Design the piece that ties a brake disc to a motor shaft. The disc must turn with it, yet slide along it by 0.2 mm when the brake opens. Datum: the shaft shoulder that the piece rests against; distances run away from it.

- Shaft: 10.96 mm in diameter, with a round-ended key 4 mm wide and 8 mm long, from 1 to 9 mm. The key's top lies 7 mm from the axis.
- Disc: 1.4 mm thick, from 6.85 to 8.25 mm. Its hole will be cut to suit this piece.
- A fixed plate with a 30 mm bore lies from 3.25 to 5.55 mm. Beyond 9.55 mm there is a recess, 22 mm across, with its floor at 11.05 mm.
- Torque: 1.3 N m, both ways, with little play.
- The disc is joined out of sight, up to 0.2 mm off centre.
- 30,000 a year.

A spline would share the torque better than the load needs and cost more to cut, so the disc rides on a square, 16 mm across flats with 2.5 mm corners. A disc hole 0.05 mm wider slides freely and turns by only about 0.5° in all.

The square runs over the last 6 mm of a 10 mm hub, which gives the disc room on both sides of its place. Its end has a 0.5 mm chamfer that finds the hole in the blind joint. The other 4 mm stay round, at 21 mm.

A corner of the square faces the keyway. The least wall there is 1.4 mm; with a flat facing it, only 0.7 mm would be left.

C45 suits the key's pressure: 1,300 / 6.25 = 208 N on about 5 mm² is 40 MPa. The hub is turned from bar, the square milled and the keyway broached through. The 11 mm bore has 0.3 mm lead-ins at both ends and leaves a film for retaining compound, which takes up the key's play.

CAD program (FreeCAD, mm):

```python
"""Brake hub. The square's free end is z = 0; the end against the shaft's shoulder is z = 10."""

import math

import FreeCAD as App
import Part
from FreeCAD import Vector

LEAD_IN = 0.3
HUB_D, HUB_L, HUB_BORE = 21, 10, 11
HUB_AF = 16
HUB_R = 2.5
HUB_SQUARE_L = 6
HUB_LEAD_IN = 0.5
HUB_KEY_W = 4
HUB_KEYWAY_TO = 7.3


def hub_square(play=0.0):
    """A corner faces the keyway."""
    c = ((HUB_AF + play) / 2 - HUB_R) * math.sqrt(2)
    square = Part.makePolygon([Vector(c, 0, 0), Vector(0, c, 0), Vector(-c, 0, 0), Vector(0, -c, 0), Vector(c, 0, 0)])
    return Part.Face(square).makeOffset2D(HUB_R)


hub = hub_square().extrude(Vector(0, 0, HUB_SQUARE_L))
end_edges = [e for e in hub.Edges if abs(e.CenterOfMass.z) < 1e-4]
hub = hub.makeChamfer(HUB_LEAD_IN, end_edges)  # finds the disc's square
disc = Part.makeCylinder(HUB_D / 2, HUB_L - HUB_SQUARE_L, Vector(0, 0, HUB_SQUARE_L))
hub = hub.fuse(disc).removeSplitter()

hub = hub.cut(Part.makeCylinder(HUB_BORE / 2, HUB_L))
hub = hub.cut(Part.makeCone(HUB_BORE / 2 + LEAD_IN, HUB_BORE / 2, LEAD_IN))
hub = hub.cut(Part.makeCone(HUB_BORE / 2, HUB_BORE / 2 + LEAD_IN, LEAD_IN, Vector(0, 0, HUB_L - LEAD_IN)))
hub = hub.cut(Part.makeBox(HUB_KEYWAY_TO, HUB_KEY_W, HUB_L, Vector(0, -HUB_KEY_W / 2, 0)))

result = hub
Part.show(result)
```
